Hand lever that pulls a drone's arm collar shut. Datum: the arm's axis, y toward the collar's moving half, z up.

- It pulls an eye bolt toward −y. Shut, the eye's 5 mm pin is at y −26.4, z 43; the eye is 12 mm across and 6 mm thick.
- It pushes on a fixed acetal pad with a hollow of 12 mm radius, its bottom at y −15.1, z 44.1.
- Springs on the bolt: 970 N shut, 650 N/mm, slack after 1.5 mm, solid 0.6 mm beyond shut.
- Open, the bolt needs 2 mm of slack to swing away.
- Shut, the handle rests on a 33 mm radius about the arm's axis and enters a spring catch's window, 7 × 6 mm, at y −40, z −16.
- It carries a 10 × 3 mm magnet facing the arm at z 0.
- Vibration must not open it. 12,000 a year.

A cam of 9 mm radius, set 2.5 mm off the pin, does the pulling. Shut, it lies 25° past dead centre. To open, the springs must first give another 2.5 × (1 − cos 25°) = 0.23 mm, which takes 150 N more and stays clear of solid. So vibration presses the lever shut, and the catch is a second lock. Swung open by 150°, the cam releases 3.7 mm: 1.5 to slacken the springs and 2.2 for the bolt to swing free.

Two cam lobes, 17 mm wide over all, straddle the eye in a 6.2 mm slot, so the pull is central. The handle reaches some 60 mm from the pin. The springs ask for about 1.2 N·m at most, or 20 N at the hand before friction.

It is die-cast in A380 on its side, with slides for the slot and the magnet's pocket. A small nose on the tip fits the catch. Only the pin's hole is reamed, for a press fit.

The model, in CadQuery:

```python
"""Latch lever."""

import math
import cadquery as cq

SIDES = (1, -1)
COLLAR_R = 33
LUG_R = 6
LUG_HALF = 8.5
LUG_AT = (-6, 43)
LATCH_PIN_SEAT = 4.97
CAM_R = 9
CAM_THROW = 2.5
CAM_PAST = 25
CAM_SEAT_T = 3
EYE_D = 12
EYE_T = 6
HANDLE_HALF, MAGNET = 7, (10, 3)
SAFETY_ANGLE = 30
SAFETY_R = 33.5
SAFETY_WINDOW = (3.5, 24, 30)


def polar(r, degrees):
    return r * math.cos(math.radians(degrees)), r * math.sin(math.radians(degrees))


def slope(degrees):
    return math.tan(math.radians(degrees))


def anticlockwise(points):
    area = sum(a[0] * b[1] - b[0] * a[1] for a, b in zip(points, [*points[1:], points[0]]))
    return list(points if area > 0 else points[::-1])


def rounded(points):
    """For each corner of a polygon: where its arc starts, its middle, its end, and its radius."""
    arcs = []
    for a, b, c in zip([points[-1], *points], points, [*points[1:], points[0]]):
        p, radius = cq.Vector(*b[:2]), b[2] if len(b) > 2 else 0
        u, v = (cq.Vector(*a[:2]) - p).normalized(), (cq.Vector(*c[:2]) - p).normalized()
        half = u.getAngle(v) / 2
        middle = p + (u + v).normalized() * (radius / math.sin(half) - radius) if radius else p
        arcs.append((p + u * (radius / math.tan(half)), middle, p + v * (radius / math.tan(half)), radius))
    return arcs


def outline(points, x=0):
    """The wire of a polygon on the YZ plane at x; a third number rounds that corner."""
    arcs = rounded(anticlockwise(points))
    last = arcs[-1][2]
    sketch = cq.Workplane("YZ", origin=(x, 0, 0)).moveTo(last.x, last.y)
    for start, middle, end, radius in arcs:
        sketch = sketch.lineTo(start.x, start.y)
        if radius:
            sketch = sketch.threePointArc((middle.x, middle.y), (end.x, end.y))
    return sketch.close().val()


def inset(points, by):
    """The polygon with every side moved inward."""
    points, moved = anticlockwise(points), []
    for a, b, c in zip([points[-1], *points], points, [*points[1:], points[0]]):
        u = (cq.Vector(*b[:2]) - cq.Vector(*a[:2])).normalized()
        v = (cq.Vector(*c[:2]) - cq.Vector(*b[:2])).normalized()
        p = cq.Vector(*b[:2]) + cq.Vector(0, 0, 1).cross(u + v) * (by / (1 + u.dot(v)))
        radius = [max(r - by * math.copysign(1, u.cross(v).z), 1) for r in b[2:]]
        moved.append((p.x, p.y, *radius))
    return moved


def boss(at, along, d, length, draft):
    """A round boss or pocket, narrowing by the draft."""
    return cq.Solid.makeCone(d / 2, d / 2 - length * slope(draft), length, cq.Vector(*at), cq.Vector(*along))


def lug_back(z):
    """The y of the acetal pad's back at height z; the face behind it has 1 degree of draft."""
    return LUG_AT[0] - LUG_R - (LUG_AT[1] + LUG_R - z) * slope(1)


CAM_AT = (lug_back(LUG_AT[1]) - CAM_SEAT_T - CAM_R, LUG_AT[1] + polar(CAM_THROW, CAM_PAST)[1])
LEVER_AT = (CAM_AT[0] - polar(CAM_THROW, CAM_PAST)[0], LUG_AT[1])
# on the spring catch's inner face: +y along its leaf, +z away from the arm
SAFETY = cq.Location((0, 0, 0), (1, 0, 0), 180 - SAFETY_ANGLE) * cq.Location((0, 0, SAFETY_R))


def tip(*points):
    """Points on the spring catch's inner face, as y and z of the lever."""
    return [(SAFETY * cq.Location((0, y, z))).toTuple()[0][1:] for y, z in points]


def pad(x0, x1, y0, y1, z0, z1, draft):
    """A rectangle extruded from z0 to z1, narrowing by the draft."""
    return (
        cq.Workplane("XY", origin=((x0 + x1) / 2, (y0 + y1) / 2, z0))
        .rect(x1 - x0, y1 - y0)
        .extrude(z1 - z0, taper=draft)
    )


def lever_slot():
    """The room for the bolt's eye, between the cam's two lobes."""
    slot = pad(-EYE_T / 2 - 0.1, EYE_T / 2 + 0.1, -45, -10, LUG_AT[1] - EYE_D / 2 - 0.6, 90, draft=-1)
    return slot.union(
        pad(-EYE_T / 2 + 0.2, EYE_T / 2 - 0.2, CAM_AT[0] + 0.5, -11, CAM_AT[1] - CAM_R - 1, LUG_AT[1], draft=-1)
    )


def lever_casting():
    """An eccentric cam; its handle lands on the 33 mm radius, and the nose on its tip enters the spring catch."""
    half, near, far = SAFETY_WINDOW
    back = -COLLAR_R - 6.5
    handle = [
        (CAM_AT[0] + 3, CAM_AT[1]),
        (-COLLAR_R, 8, 20),
        (-COLLAR_R, -7, 10),
        *tip((near - 0.5, -0.4), (far - 0.4, -0.4)),
        (back, -5, 8),
        (back, 9, 20),
        (CAM_AT[0] - CAM_R + 0.5, CAM_AT[1] - 12, 20),
        (CAM_AT[0] - CAM_R + 0.5, CAM_AT[1]),
    ]
    nose = (
        cq.Workplane("YZ")
        .polyline(tip((near + 0.5, -1), (far - 2, 2.2), (far - 0.5, 2.2), (far - 0.5, -1)))
        .close()
        .extrude(half - 0.6, both=True, taper=1)
    )

    lobes = [boss((0, *CAM_AT), (s, 0, 0), 2 * CAM_R, LUG_HALF, draft=0.6) for s in SIDES]
    lever = cq.Workplane(obj=lobes[0]).union(lobes[1])
    for s in SIDES:
        sections = [outline(handle), outline(inset(handle, HANDLE_HALF * slope(0.6)), s * HANDLE_HALF)]
        lever = lever.union(cq.Workplane(obj=cq.Solid.makeLoft(sections, True)))
    magnet_pocket = boss((0, -COLLAR_R, 0), (0, -1, 0), MAGNET[0] + 0.4, MAGNET[1] + 0.2, draft=2)
    return lever.union(nose).cut(lever_slot()).cut(magnet_pocket)


pin_hole = cq.Workplane("YZ", origin=(0, *LEVER_AT)).circle(LATCH_PIN_SEAT / 2).extrude(LUG_HALF, both=True)

result = lever_casting().cut(pin_hole)
```
